Near the top of a powered knee's travel a limit switch must open, and this piece holds that switch and its lead on the inner face of the shank. From the knee axis, the shank offers M3 threads 38.5 mm straight ahead, and 27.2 mm ahead and 27.2 mm up; the switch, 20 x 10 x 6.4 mm, lies on the piece's inner side with two M2 screws 36.5 mm ahead, 41.25 and 50.75 mm up, and its 5 mm lead needs tying about 27 mm up, where the shank's round head, 43 mm in radius, has curved away. On the same face stand two M5 screw heads, 8.5 mm across and 5 mm high, 33.3 mm ahead of the axis, one 13.8 mm above it and one as far below. A hub 70 mm across turns 6.3 mm inward of the shank's face, and above 50 mm the dog that works the switch passes up to 30 mm ahead of the axis; loads are a few newtons, the room is dry, and two are needed a year.

The loads are tiny, so position decides the shape. A flat plate does it, laser-cut from 4.76 mm stainless, which needs no coating on its small threads. That thickness gives the M2 screws a full thread and leaves 1.5 mm to the turning hub.

A strip 7 mm wide runs up along the front edge of the shank's head, from 45 to 38 mm ahead of the axis. It so passes 0.5 mm in front of the two M5 heads, one of which bars the straight way between the M3 screws. At 27 mm up it stands clear of the head, so a cable tie can pass round it and the lead. At the top it widens to 11.5 mm behind the switch and ends 33.5 mm ahead of the axis, out of the dog's way.

A short tab reaches the lower M3 screw. An 8 mm arm slants from the switch to the upper one and leaves the tie's place open. Two screws 29.5 mm apart keep the bracket from turning.

The part in FreeCAD (millimetres):

```python
"""Switch bracket. The knee axis is z, ahead is -x and up is y; the switch lies on the face z = 0, and the other face lies on the shank."""

import math
import FreeCAD as App
import Part
from FreeCAD import Vector

CLEAR = {3: 3.4, 4: 4.5, 5: 5.5, 6: 6.6, 8: 9.0}
STRIP_T, STRIP_X, STRIP_W, STRIP_LOW, STRIP_TOP = 4.76, -45, 7, -16, 57
STRIP_PCD, STRIP_ARM = 77, 8
SWITCH_X = -34.5
SWITCH_Y = 46
SWITCH_L = 20
SWITCH_SCREWS = [Vector(SWITCH_X - 2, SWITCH_Y + y, 0) for y in (-4.75, 4.75)]  # subminiature switch, holes 9.5 apart


def circle_of(pcd, angles):
    return [Vector(pcd / 2 * math.cos(math.radians(a)), pcd / 2 * math.sin(math.radians(a)), 0) for a in angles]


STRIP_SCREWS = circle_of(STRIP_PCD, (180, 135))


def slot(start, end, width, height):
    along = (end - start).normalize() * (width / 2)
    side = Vector(-along.y, along.x, 0)
    wire = Part.Wire([
        Part.LineSegment(start - side, end - side).toShape(),
        Part.Arc(end - side, end + along, end + side).toShape(),
        Part.LineSegment(end + side, start + side).toShape(),
        Part.Arc(start + side, start - along, start - side).toShape(),
    ])
    return Part.Face(wire).extrude(Vector(0, 0, height))


tab, plate_w = STRIP_SCREWS[0].x + 4 - STRIP_X, SWITCH_X + 1 - STRIP_X
plate_h = STRIP_TOP - SWITCH_Y + SWITCH_L / 2

bracket = Part.makeBox(STRIP_W, STRIP_TOP - STRIP_LOW, STRIP_T, Vector(STRIP_X, STRIP_LOW, 0))
bracket = bracket.multiFuse([
    Part.makeBox(tab, 16, STRIP_T, Vector(STRIP_X, -8, 0)),
    Part.makeBox(plate_w, plate_h, STRIP_T, Vector(STRIP_X, STRIP_TOP - plate_h, 0)),
]).removeSplitter()

top_corners = [e for e in bracket.Edges
               if abs(e.CenterOfMass.y - STRIP_TOP) < 1e-4 and abs(e.Length - STRIP_T) < 1e-4]
bracket = bracket.makeFillet(5, top_corners)

root, tip = SWITCH_SCREWS[0], STRIP_SCREWS[1]
arm = slot(root, tip, STRIP_ARM, STRIP_T)  # an arm to the upper screw, round the cable tie
bracket = bracket.fuse(arm).removeSplitter()

holes = [Part.makeCylinder(CLEAR[3] / 2, STRIP_T + 2, p - Vector(0, 0, 1)) for p in STRIP_SCREWS]
holes += [Part.makeCylinder(2 / 2, STRIP_T + 2, p - Vector(0, 0, 1)) for p in SWITCH_SCREWS]

result = bracket.cut(holes)
Part.show(result)
```
